- Carries a rocker with a drive wheel and a caster on the side of a vehicle's frame. The rocker swings 2.4 degrees each way, all day.
- Datum: outer face of the frame's side web, outward positive, mm.
- Frame: a reamed 25 mm bore from −30 to −5; the web has a 27 mm hole from −5 to 0.
- Thrust washer: 25 mm bore, 44 mm outside, from 0 to 4.
- Rocker: two self-lubricating bushes of 30 mm bore with 42 mm flanges, 39 mm over both flanges, starting at 4.
- Load: 2.3 kN across the pin at the rocker's middle, 23.5 out; allow double for steps in the floor.
- The rocker must come off sideways for service. The bore's inner end can be reached with a key.
- 2,000 a year.

The pin is a cantilever, so its weakest section is the 25 mm shank where it enters the frame's bore. The lever there is 28.5 mm. That gives 2,300 × 28.5 / 1,525 = 43 MPa, and 86 MPa with the doubled load, which C45 carries easily.

It is turned, then hardened and ground, because the bushes want a hard, smooth journal. Both diameters are 0.05 mm under nominal, so the pin slides in by hand. A grinding wheel can't reach into a sharp corner, so the pin has an undercut DIN 509 F 0.4 × 0.2 at the step and another under the head. The first takes 0.9 mm of the step's 2.2 mm wide shoulder and leaves 1.3 mm to seat on the thrust washer; a 0.6 × 0.3 would leave only 0.4 mm. The second lies inside the flange of the outer bush. The shank keeps 24.55 mm at the step, which bears 4,600 × 21.5 / 1,453 = 68 MPa with the doubled load, still less than at the bore.

The step from 30 to 25 mm seats on the thrust washer. The shank is 33 mm long and ends 1 mm short of the bore's inner end. An M8 screw in its blind thread, with a washer over the bore, therefore pulls the shoulder tight. The journal is 39.2 mm long, which leaves the rocker 0.2 mm of end play under a 42 mm head.

With a round, smooth head nothing holds the pin while the screw is turned, and the screw's locking patch drags it round in the bushes. So the head's outer face has a hexagon socket for an 8 mm key, 6 mm deep. It is broached before the pin is hardened, and its pilot hole goes 2 mm deeper to take the chips.

The part in build123d (millimetres):

```python
"""Pivot pin along z, its head up. Its shoulder, at z = 0, lies 4 outside the brief's datum; SPAR_Y and CARRIER_IN count from the vehicle's middle."""

from collections import namedtuple
from build123d import *

WEB_T = 5
SPAR_Y = 227.5
PIVOT_BLOCK_T = 25
PIVOT_D = 30
PIVOT_SHANK = 25
PIVOT_PLAY = 0.05
PIVOT_HEAD = (42, 4.5)
PIVOT_SOCKET = (8, 6)  # key and depth; holds the pin while its screw is turned
END_PLAY = 0.2
CARRIER_IN = 236
CARRIER_T = 35
Bush = namedtuple("Bush", "bore d length flange flange_t")  # ISO 3547, flanged
PIVOT_BUSH = Bush(PIVOT_D, 34, 16, 42, 2)
SPAR_IN = SPAR_Y - WEB_T / 2
PIVOT_SHOULDER = CARRIER_IN - PIVOT_BUSH.flange_t
PIVOT_BLOCK_IN = SPAR_IN - PIVOT_BLOCK_T
PITCH = {3: 0.5, 4: 0.7, 5: 0.8, 6: 1, 8: 1.25}
CLEARANCE = {3: 3.4, 4: 4.5, 5: 5.5, 6: 6.6, 8: 9}
COUNTERBORE = {5: (10, 5.5), 6: (11, 7), 8: (14, 9)}
COUNTERSINK = 2.24  # ISO 10642 head, times the thread
Holes = namedtuple("Holes", "kind size depth face places")


def under(z):
    """Looks down; places on it are (x, -y)."""
    return Plane((0, 0, z), x_dir=(1, 0, 0), z_dir=(0, 0, -1))


def drill_depth(holes):
    """How deep the tap drill of a blind hole goes."""
    return holes.depth + 3 * PITCH[holes.size]


def drill(*tables):
    """Cuts the holes into the part that is being built."""
    for holes in tables:
        kind, size, depth, face, places = holes
        d = CLEARANCE[size] if kind in ("clear", "sunk", "bored") else size
        with Locations(*[face.location * Pos(*place) for place in places]):
            Cylinder(d / 2, depth, align=HANGING, mode=Mode.SUBTRACT)
            if kind == "blind":
                Cylinder((size - PITCH[size]) / 2, drill_depth(holes), align=HANGING, mode=Mode.SUBTRACT)
            if kind == "short":
                with Locations((0, 0, -depth)):
                    Cone(0, d / 2, 0.3 * d, align=HANGING, mode=Mode.SUBTRACT)
            if kind == "sunk":
                Cone(0, COUNTERSINK * size / 2, COUNTERSINK * size / 2, align=HANGING, mode=Mode.SUBTRACT)
            if kind == "bored":
                Cylinder(COUNTERBORE[size][0] / 2, COUNTERBORE[size][1], align=HANGING, mode=Mode.SUBTRACT)


HANGING = (Align.CENTER, Align.CENTER, Align.MAX)


def outline(points, plane=Plane.XY):
    """A closed outline through points (u, v) or (u, v, corner radius)."""
    with BuildSketch(plane) as sketch:
        with BuildLine():
            Polyline(*[p[:2] for p in points], close=True)
        make_face()
        for u, v, r in [p for p in points if len(p) == 3]:
            fillet(sketch.sketch_local.vertices().sort_by_distance((u, v, 0))[0], r)
    return sketch.sketch


def turned(profile, mode=Mode.ADD):
    """Revolves a profile of (diameter, z) about z."""
    revolve(outline([(p[0] / 2, *p[1:]) for p in profile], Plane.XZ), Axis.Z, mode=mode)


def hexagon(across, z0, z1, mode=Mode.ADD):
    with BuildSketch(Plane.XY.offset(z0)) as sketch:
        RegularPolygon(across / 2, 6, major_radius=False)
    extrude(sketch.sketch, amount=z1 - z0, mode=mode)


def undercut(d, z):
    """DIN 509 F 0.4 x 0.2, where the ground diameter d runs up to a shoulder at z."""
    return [(d, z - 2), (d - 0.4, z - 1.25), (d - 0.4, z + 0.16, 0.4), (d + 1.88, z)]


def headed_pin(shank, shank_length, journal, journal_length, head):
    """Profile of a pin, from the lead-in of its shank up to its head; the shoulder is at z = 0."""
    d, high = head[0], journal_length + head[1]
    return [(shank - 2, -shank_length), (shank, 1 - shank_length), *undercut(shank, 0), (journal - 0.6, 0), (journal, 0.3), *undercut(journal, journal_length), (d, journal_length), (d, high - 0.5), (d - 1, high)]


PIVOT_PROFILE = headed_pin(PIVOT_SHANK - PIVOT_PLAY, PIVOT_SHOULDER - PIVOT_BLOCK_IN - 1, PIVOT_D - PIVOT_PLAY, CARRIER_T + 2 * PIVOT_BUSH.flange_t + END_PLAY, PIVOT_HEAD)
PIVOT_THREAD = Holes("blind", 8, 20, under(PIVOT_PROFILE[0][1]), [(0, 0)])
PIVOT_PILOT = Holes("short", 8.1, PIVOT_SOCKET[1] + 2, Plane.XY.offset(PIVOT_PROFILE[-1][1]), [(0, 0)])  # for the socket's broach and its chips

with BuildPart() as part:
    turned([(0, PIVOT_PROFILE[0][1]), *PIVOT_PROFILE, (0, PIVOT_PROFILE[-1][1])])
    hexagon(PIVOT_SOCKET[0], PIVOT_PROFILE[-1][1] - PIVOT_SOCKET[1], PIVOT_PROFILE[-1][1], Mode.SUBTRACT)
    drill(PIVOT_THREAD, PIVOT_PILOT)

result = part.part
```
